Two parallel posts, 60 mm apart on one carrier, guide a sprung castor up and down under a truck, and this is the design of one post. Measured from the carrier's top face, each post runs in two fixed bronze bushes of 25 mm bore, whose 39 mm flanges face outward at 22.5 and 233.5 mm; the carrier is 15 mm thick with a 24 mm reamed hole, its underside must stay flat, and a spring of 46 mm inside diameter stands round the post. From this level position the castor may rise 12 mm and sink 8 mm before the post stops it, the lower limit through a 44 mm washer with a 13.5 mm hole, and at the upper stop each post takes 2.45 kN and a bending moment of 93 Nm; 600 are needed a year.

The post is turned from C45 bar, with both stops made by its own lengths.

- A collar of 34 mm ends 10.5 mm above the carrier. It meets the lower bush after 12 mm, and it fits inside the spring.
- The top ends at 241.5 mm, 8 mm over the upper bush. An M12 thread there, 24 mm deep, holds the washer.
- The foot is 24.06 mm in diameter, for a press fit in the 24 mm hole. It stops 1 mm short of the carrier's underside, so nothing stands proud.

The sliding length is 24.8 mm in diameter. Two posts on one carrier are never exactly as far apart as their bushes, and 0.2 mm of play keeps them from binding. Bending is highest at the foot, where 93 Nm gives 68 MPa.

CAD program (build123d, mm):

```python
"""Castor post. Z = 0 is the carrier's top."""

import math
from build123d import *

DOWN = (0, 0, -1)
PITCH = {3: 0.5, 4: 0.7, 5: 0.8, 6: 1, 8: 1.25, 10: 1.5, 12: 1.75, 16: 2}
LEAD_IN = 0.5
CUT = Mode.SUBTRACT


def tan(angle):
    return math.tan(math.radians(angle))


def rod(d, start, way, length, mode=Mode.ADD):
    with Locations(Plane(start, z_dir=way)):
        Cylinder(d / 2, length, align=(Align.CENTER, Align.CENTER, Align.MIN), mode=mode)


def span(u, v, mode=Mode.ADD):
    with Locations((sum(u) / 2, sum(v) / 2)):
        Rectangle(abs(u[1] - u[0]), abs(v[1] - v[0]), mode=mode)


def turned(profile, grooves=(), plane=Plane.XZ):
    """The section to revolve about Z, from corners (radius, z), less grooves (radius, radius, z, z)."""
    with BuildSketch(plane) as section:
        Polygon(*counter_clockwise(profile), align=None)
        for r0, r1, z0, z1 in grooves:
            span((r0, r1), (z0, z1), CUT)
    return section.sketch


def counter_clockwise(corners):
    area = sum(a[0] * b[1] - a[1] * b[0] for a, b in zip(corners, [*corners[1:], corners[0]]))
    return corners if area > 0 else corners[::-1]


def drilled(d, start, way, depth):
    """A blind hole that ends in the drill's point."""
    rod(d, start, way, depth, CUT)
    with Locations(Plane(Vector(start) + Vector(way) * depth, z_dir=way)):
        Cone(d / 2, 0, d / 2 / tan(59), align=(Align.CENTER, Align.CENTER, Align.MIN), mode=CUT)


def tapped(size, start, way, depth):
    """A blind thread, drilled three pitches deeper."""
    drilled(round(size - PITCH[size] + 0.01, 1), start, way, depth + 3 * PITCH[size])
    rod(size, start, way, depth, CUT)


CASTOR_TRAVEL = 12
CASTOR_DROOP = 8
CASTOR_H = 155
CASTOR_SHIMS, CASTOR_SHIM_T = 4, 3  # one comes out of each castor for every 3 that the drive tyre wears, which gives the castor its travel back
CASTOR_PACK = CASTOR_SHIMS * CASTOR_SHIM_T
CARRIER_T, CASTOR_PILOT, CASTOR_PRESS = 15, 24, 0.06  # H7/u7, for the posts in the carrier and the sleeves in the drive plate
BUSH = (25, 32, 25, 39, 3.5)  # bore, outside, length, flange and its thickness
POST_Z = CASTOR_H + CASTOR_PACK + CARRIER_T
CASTOR_SLEEVE_Z = (208, 412)
CASTOR_PILOT_R = (CASTOR_PILOT + CASTOR_PRESS) / 2
CASTOR_POST_L, CASTOR_POST_STEP = CASTOR_SLEEVE_Z[1] + BUSH[4] + CASTOR_DROOP - POST_Z, CASTOR_SLEEVE_Z[0] - BUSH[4] - CASTOR_TRAVEL - POST_Z
CASTOR_POST_R = (BUSH[0] - 0.2) / 2  # two posts side by side need this play
CASTOR_POST_PROFILE = [(0, 1 - CARRIER_T), (CASTOR_PILOT_R - LEAD_IN, 1 - CARRIER_T), (CASTOR_PILOT_R, 2 - CARRIER_T), (CASTOR_PILOT_R, 0), (17, 0), (17, CASTOR_POST_STEP),
                       (CASTOR_POST_R, CASTOR_POST_STEP), (CASTOR_POST_R, CASTOR_POST_L - 1), (CASTOR_POST_R - 1, CASTOR_POST_L), (0, CASTOR_POST_L)]

with BuildPart() as post:
    revolve(turned(CASTOR_POST_PROFILE), Axis.Z)
    tapped(12, (0, 0, CASTOR_POST_L), DOWN, 24)

result = post.part
```
